One crosspiece carries both arms of a small robot. 30 a year, indoors.

Origin: robot axis at the crosspiece's underside; x across, y rearward, z up.
- Arm posts turn at x ±111, y -8. Each brings two 20 x 32 x 7 bearings with a 9 mm spacer between, hanging below a collar at z 28. They enter from above and must be locked from the rear.
- A drive hangs below each side: M3 screws at x ±87.6, y -21.5 and ±82.5, -2.2; 3 mm dowels, 2 mm proud, at ±86.2, -16.2 and ±80.9, 3.6.
- Angle sensors below: M2, 20 mm before and behind each post.
- Spine behind, at y 5.5: M5 at x ±10, z 14. Front cover: M4 at x ±28, z 14. Neck on top: M3 at x ±36, y -13.
- Each arm applies 7 Nm, briefly 23.
- Covers limit x to ±140. Low weight matters.

Both bearing bores must be parallel and true to the drives below, so I mill the beam from one block of 6061-T6. Both seats are cut from the top in one holding.

Each seat is 32.02 mm wide and 23 mm deep, exactly the bearing stack. A 5 mm floor with a 26 mm port carries the lower outer ring and lets the post through. An M5 hole from the rear meets the spacer's mid-height for a locking screw.

Between seats and spine, pockets 49 x 29 mm go down to the same 5 mm floor. They save weight and give access to the drive's screws. The remaining channel has a torsion constant of about 2,340 mm⁴, so a 7 Nm arm gives 7,000 x 5 / 2,340 = 15 MPa, and 23 Nm gives 49 MPa.

One dowel of each drive stands in a round hole, the other in a slot 0.6 mm longer than wide, so small errors in their spacing don't jam it.

CAD program (CadQuery, mm):

```python
"""Shoulder beam. Each shoulder post slips in with its pair of 6804 bearings, and a dog screw keeps it there; the swing drives hang under the pockets.
Here z counts from the floor: the beam's underside, the brief's z 0, lies at z 459."""

import math
import cadquery as cq

RUN = 0.05
LEAD = 0.3
SEAT_UNDER = 0.02
CLEAR = {2: 2.4, 2.5: 2.9, 3: 3.4, 4: 4.5, 5: 5.5}
PITCH, TAP_DEPTH = {2: 0.4, 2.5: 0.45, 3: 0.5, 4: 0.7, 5: 0.8, 10: 1.5}, {2: 4, 3: 8, 4: 10, 5: 12}
DOG_SCREW = (5, 8)
POT_EAR = 20
MODULE = 1
WORM_D = 12
HELIX = math.degrees(math.asin(MODULE / WORM_D))
CARRIER_SCREWS = (-7, 13)
CARRIER_DOWELS, CARRIER_DOWEL = (-1.5, 19), (3, 6)  # they set the centre distance: tight in the carrier, a slip fit in plate or beam
DOWEL_SLOT_PLAY = 0.6  # the dowel at the mesh stands in a hole; the one toward the motor in a slot along the worm, so much longer than wide
TEETH = {"pitch": 60, "large": 40, "small": 28}
SPINE_BOLT_X = 10
BEAM_Y, BEAM_Z, BEAM_END_R, BEAM_FLOOR = (-31, 5.5), (459, 487), 19, 5
BEAM_POCKET_X, BEAM_POCKET_Y, BEAM_POCKET_R, BEAM_EAR_R, BEAM_SCREW_X, BEAM_PORT_D = (43, 92), (-27, 2), 5.5, 4.5, 28, 26
BEAM_WINDOW = (36, 14, 5.5, (0, -20))
BEARING = (20, 32, 7)
SWING_TILT = 15
NECK_POSTS = ((-36, -13), (36, -13), (-18, 26))
SHOULDER = (111, -8, 555)


def sin(angle):
    return math.sin(math.radians(angle))


def cos(angle):
    return math.cos(math.radians(angle))


def pitch_r(teeth, module=MODULE, helix=0):
    return teeth * module / cos(helix) / 2


def centre_distance(teeth):
    return pitch_r(teeth, helix=HELIX) + WORM_D / 2


def carrier_holes(frame, teeth, xs=CARRIER_SCREWS):
    return [frame.toWorldCoords((x, centre_distance(teeth), 0)).toTuple()[:2] for x in xs]


def blind_thread(body, d, on, at):
    """A tapped hole from that plane inward, with its tap drill running on below."""
    return (
        body.copyWorkplane(on)
        .pushPoints(at).circle(d / 2).cutBlind(TAP_DEPTH[d])
        .copyWorkplane(on)
        .pushPoints(at).circle((d - PITCH[d]) / 2).cutBlind(TAP_DEPTH[d] + 2 * PITCH[d])
    )


SWING_UNITS = {
    side: cq.Plane((side * SHOULDER[0], SHOULDER[1], 0), (-side * sin(SWING_TILT), cos(SWING_TILT), 0), (0, 0, side))
    for side in (-1, 1)
}
DOWEL_SLIP_D = CARRIER_DOWEL[0] + SEAT_UNDER
BEAM_MID = sum(BEAM_Z) / 2
SPINE_BOLTS = [(-SPINE_BOLT_X, BEAM_MID), (SPINE_BOLT_X, BEAM_MID)]
SHOULDERS = [(side * SHOULDER[0], SHOULDER[1]) for side in (-1, 1)]
SWING_POT_HOLES = [(x, y + way * POT_EAR) for x, y in SHOULDERS for way in (-1, 1)]
SWING_CARRIER_HOLES = [at for unit in SWING_UNITS.values() for at in carrier_holes(unit, TEETH["large"])]
BEAM_SCREWS = [(-BEAM_SCREW_X, BEAM_MID), (BEAM_SCREW_X, BEAM_MID)]
BEARING_FLOOR, SEAT_D, DOWEL_DEPTH = BEAM_Z[0] + BEAM_FLOOR, BEARING[1] + SEAT_UNDER, 3.2
SPACER_Z = (BEARING_FLOOR + BEAM_Z[1]) / 2
BEAM_EAR_Y = SHOULDER[1] + POT_EAR + BEAM_EAR_R


def beam_outline():
    x, y = SHOULDER[:2]
    front, back, ear = BEAM_Y[0], BEAM_Y[1], BEAM_EAR_Y
    right = [(x + 7, front), (x + BEAM_END_R, y - 8), (x + BEAM_END_R, y + 8), (x + 7, ear), (x - 7, ear), (x - 45, back)]
    return right + [(-x, y) for x, y in right[::-1]]


def beam_pockets():
    width, depth = [b - a for a, b in (BEAM_POCKET_X, BEAM_POCKET_Y)]
    return (
        cq.Workplane("XY", origin=(0, 0, BEARING_FLOOR))
        .pushPoints([(side * sum(BEAM_POCKET_X) / 2, sum(BEAM_POCKET_Y) / 2) for side in (-1, 1)])
        .rect(width, depth)
        .extrude(BEAM_Z[1] - BEARING_FLOOR)
        .edges("|Z").fillet(BEAM_POCKET_R)
    )


def beam_window():
    width, depth, radius, at = BEAM_WINDOW
    return (
        cq.Workplane("XY", origin=(0, 0, BEAM_Z[0]))
        .center(*at)
        .rect(width, depth)
        .extrude(BEAM_Z[1] - BEAM_Z[0])
        .edges("|Z").fillet(radius)
    )


z0, z1 = BEAM_Z
underside = cq.Workplane("XY", origin=(0, 0, z0))
top = cq.Workplane(cq.Plane((0, 0, z1), (1, 0, 0), (0, 0, -1)))  # drawn as (x, -y) downward
back = cq.Workplane("XZ", origin=(0, BEAM_Y[1], 0))
front = cq.Workplane(cq.Plane((0, BEAM_Y[0], 0), (-1, 0, 0), (0, 1, 0)))

beam = (
    cq.Workplane("XY", origin=(0, 0, z0))
    .polyline(beam_outline()).close()
    .extrude(z1 - z0)
    .edges("|Z").fillet(7)
)

# bearing seats
beam = (
    beam.copyWorkplane(cq.Workplane("XY", origin=(0, 0, BEARING_FLOOR)))
    .pushPoints(SHOULDERS).circle(SEAT_D / 2).cutBlind(z1 - BEARING_FLOOR)
    .faces(">Z").edges("%CIRCLE").edges(cq.selectors.RadiusNthSelector(-1))
    .chamfer(2 * LEAD)
)

# dog screws
beam = (
    beam.copyWorkplane(cq.Workplane("XZ", origin=(0, BEAM_EAR_Y, 0)))
    .pushPoints([(x, SPACER_Z) for x, _ in SHOULDERS])
    .circle(DOG_SCREW[0] / 2)
    .cutBlind(BEAM_EAR_Y - SHOULDER[1])
)

# slip fits for the dowels of the worm units
for side, unit in SWING_UNITS.items():
    hole, slot = carrier_holes(unit, TEETH["large"], CARRIER_DOWELS)
    slot_d = CARRIER_DOWEL[0] + RUN
    beam = (
        beam.copyWorkplane(underside)
        .pushPoints([hole]).circle(DOWEL_SLIP_D / 2).cutBlind(DOWEL_DEPTH)
        .copyWorkplane(underside)
        .pushPoints([slot]).slot2D(DOWEL_SLOT_PLAY + slot_d, slot_d, 90 + side * SWING_TILT).cutBlind(DOWEL_DEPTH)
    )

beam = (
    beam.copyWorkplane(underside)
    .pushPoints(SHOULDERS).circle(BEAM_PORT_D / 2).cutBlind(z1 - z0)
    .cut(beam_pockets())
    .cut(beam_window())
    .copyWorkplane(underside)
    .pushPoints(SWING_CARRIER_HOLES).circle(CLEAR[3] / 2).cutBlind(z1 - z0)
)

beam = blind_thread(beam, 2, underside, SWING_POT_HOLES)
beam = blind_thread(beam, 3, top, [(x, -y) for x, y in NECK_POSTS[:2]])
beam = blind_thread(beam, 5, back, SPINE_BOLTS)
beam = blind_thread(beam, 4, front, BEAM_SCREWS)

result = beam
```
